The left pivot of a camera stabiliser's yoke is open at its outer end and needs a cap against dust and fingers.

The pivot's boss is 32 mm across with a 27 mm bore, and its end face is the datum. An axle turns inside and stops 0.3 mm short of the face. Round it lies a coiled lead for power and signals, 24.2 mm across with the camera level. It winds tighter as the camera tilts up, and spreads against whatever surrounds it as the camera tilts down. Its inner end crosses the axle's end into the axle's bore, and stands 0.2 mm out of the face there. The cap must not touch the axle, nor pinch or chafe the lead.

It carries no load beyond knocks. A technician has to get it off now and then to reach the lead, without harming the boss. It is in plain view beside black metal parts. 3,000 a year, for use from -15 to 50 °C.

This is a small round lid at 3,000 a year, so I turn it from 6061-T6 and spend nothing on a mould.

A rim of 26.94 mm centres it in the 27 mm bore and goes in only 1.3 mm. The rim is bored 24.5 mm, which clears the coiled lead at 24.2 mm while the camera is level or tilted up. Tilted down, the lead spreads against the rim, where a sharp inner edge would chafe it. So that edge has a smooth 0.5 mm radius.

The flange is 30 mm across and 1.8 mm thick, and leaves 1 mm of the boss's face showing all round. Inside, the cap is hollowed 0.6 mm past the face. With the axle 0.3 mm short of it, that makes a gap of 0.9 mm. The lead, 0.2 mm out of the face where it crosses the axle's end, keeps 0.4 mm. The floor is 1.2 mm thick.

There are no screws. A soft bead of adhesive holds the cap and gives way when it is prised. But the flange lies flat on the boss, and at a square edge a blade would find no start and would mark the boss. So the flange's lower edge has a 0.5 mm chamfer all round, for a plastic blade. The outer edge has a 0.8 mm chamfer, and the cap is anodised black.

CAD program (OpenSCAD, mm):

```openscad
// Pivot cap.

$fn = 96;

PIVOT_ROOM = 27;

PIVOT_CAP_BORE = PIVOT_ROOM - 2.5;
PIVOT_CAP_H = 1.8;
PIVOT_CAP_WALL = 1.2;

flange_r = (PIVOT_ROOM + 3) / 2;
skirt_r = (PIVOT_ROOM - 0.06) / 2;
bore_r = PIVOT_CAP_BORE / 2;
skirt_z = -1.3;
top_chamfer = 0.8;
flange_chamfer = 0.5;
skirt_chamfer = 0.3;
lead_fillet = 0.5;

module half_section() {
    polygon(concat(
        [
            [0, PIVOT_CAP_H],
            [flange_r - top_chamfer, PIVOT_CAP_H],
            [flange_r, PIVOT_CAP_H - top_chamfer],
            // a blade starts under the flange's lower chamfer
            [flange_r, flange_chamfer],
            [flange_r - flange_chamfer, 0],
            [skirt_r, 0],
            [skirt_r, skirt_z + skirt_chamfer],
            [skirt_r - skirt_chamfer, skirt_z]
        ],
        // the lead spreads against this edge
        [for (a = [270 : -5 : 180])
            [bore_r + lead_fillet + lead_fillet * cos(a),
             skirt_z + lead_fillet + lead_fillet * sin(a)]],
        [
            [bore_r, PIVOT_CAP_H - PIVOT_CAP_WALL],
            [0, PIVOT_CAP_H - PIVOT_CAP_WALL]
        ]
    ));
}

rotate_extrude() half_section();
```
